The robot's trunk is a box of plates, and its sides are still open. Each side needs a member that stops the box from leaning forward or back.

Datum: the hip axis at the robot's middle; x sideways, y back, z up. The front and back ribs have their inner faces at y ±44. Their M4 screws enter along y at x ±76, z 148, 245, 330 and 435. The base plate's top is at z 138.5 and the top plate's underside at z 440.

Two cable clips are held by M3 screws at y 37, z 168 and y 7, z 148, on the outer face at either side. Fingers and leads must pass through the sides during wiring.

A hard landing with the trunk leaning puts about 200 N of fore-and-aft shear on each side. 200 pieces a year, dry surroundings.

Shear in a flat bay is best carried by a diagonal, and the open triangles beside it let fingers and leads through. So the web is a truss with three bays, whose cross members lie at the screws' heights.

The screws enter the plate's edge, which sets the thickness: 8 mm leaves 2 mm on each side of an M4 thread. Thin sheet would need extra angles. I mill the plate from 6061, then thread the edges in a jig.

Uprights and diagonals are 5 mm wide. In the lowest bay the diagonal carries about 200 x 117 / 78 = 300 N on 5 x 8 mm, or 7.5 MPa. The width is thus not a matter of strength. Window corners have a 5 mm radius for the cutter.

A small pad is left in the lowest window round the upper clip's thread. Both clip threads go right through, so one piece serves both sides.

CAD program (CadQuery, mm):

```python
"""Side web. Takes the torso's fore-and-aft shear from the top plate down to the base. Its clips' threads serve either face."""

import math
import cadquery as cq

PITCH = {2: 0.4, 2.5: 0.45, 3: 0.5, 4: 0.7, 5: 0.8, 6: 1, 8: 1.25}  # ISO 261 coarse
LARGE_FACE = 67
PELVIS_R = 58.5
SEAT_T = 5
WAIST_REAR = PELVIS_R + SEAT_T
BASE_Z = WAIST_REAR + LARGE_FACE
PLATE_T = 8
FRAME_Y = 44
TOP_Z = 448
WEB_X, WEB_LEVELS, WEB_BAR = 76, (148, 245, 330, 435), 5  # a truss at each side, from rib to rib
CLIP_REACH = 9
WEB_CLIPS = {"leg": (28, 168), "trunk": (-2, 148)}  # y, z of the leads, clipped to each side web over the hem
CUTTER_R = 5
BOSS_R = 5

BASE_TOP = BASE_Z + PLATE_T
WEB_SCREWS, WEB_FACE = [(WEB_X, z) for z in WEB_LEVELS], WEB_X + PLATE_T / 2

inner, y, clips = WEB_FACE - PLATE_T, FRAME_Y - WEB_BAR, [(u + CLIP_REACH, z) for u, z in WEB_CLIPS.values()]


def inner_face():
    """A sketch plane on the web's inner face: (u, v) are (y, z)."""
    return cq.Workplane("YZ", origin=(inner, 0, 0))


def bay_paths(low, high, side):
    """The paths of the cutter's centre round the two triangles of a bay, above and below its diagonal."""
    rise = (high - low) / (2 * y)
    lift = (WEB_BAR / 2 + CUTTER_R) * math.hypot(1, rise)
    wall, top = side * (y - CUTTER_R), high - CUTTER_R
    upper = [
        (wall, low + CUTTER_R * rise + lift),
        (wall, top),
        (side * (y - (top - low - lift) / rise), top),
    ]
    return upper, [(-u, low + high - v) for u, v in upper]


def path_round_clip(path, clip):
    """The path with its first corner replaced by an arc round the clip's boss."""
    first, corner, far = [cq.Vector(*p) for p in path]
    centre, r = cq.Vector(*clip), BOSS_R + CUTTER_R
    along = (far - first).normalized()
    foot = first + along * (centre - first).dot(along)
    end = foot + along * math.sqrt(r**2 - (centre - foot).Length ** 2)
    start = cq.Vector(corner.x, centre.y + math.sqrt(r**2 - (centre.x - corner.x) ** 2))
    middle = centre + (start + end - centre * 2).normalized() * r
    return (
        inner_face()
        .moveTo(far.x, far.y)
        .lineTo(corner.x, corner.y)
        .lineTo(start.x, start.y)
        .threePointArc((middle.x, middle.y), (end.x, end.y))
        .close()
    )


windows = []
for k, (low, high) in enumerate(zip(WEB_LEVELS, WEB_LEVELS[1:])):
    upper, lower = bay_paths(low + WEB_BAR, high - WEB_BAR, (-1) ** k)
    windows.append(path_round_clip(upper, clips[0]) if k == 0 else inner_face().polyline(upper).close())
    windows.append(inner_face().polyline(lower).close())

web = (
    inner_face()
    .center(0, (BASE_TOP + TOP_Z - PLATE_T) / 2)
    .rect(2 * FRAME_Y, TOP_Z - PLATE_T - BASE_TOP)
    .extrude(PLATE_T)
    .edges("|X")
    .fillet(1)
)
for window in windows:
    web = web.cut(window.offset2D(CUTTER_R).extrude(PLATE_T))

# A thread at its major diameter; a blind one has three pitches of tap drill under it.
for d, depth in ((4, 9), (round(4 - PITCH[4], 1), 9 + 3 * PITCH[4])):
    holes = cq.Workplane("XZ", origin=(0, FRAME_Y, 0)).pushPoints(WEB_SCREWS).circle(d / 2).extrude(depth)
    web = web.cut(holes).cut(holes.mirror("XZ"))
web = web.cut(inner_face().pushPoints(clips).circle(3 / 2).extrude(PLATE_T))

result = web
```
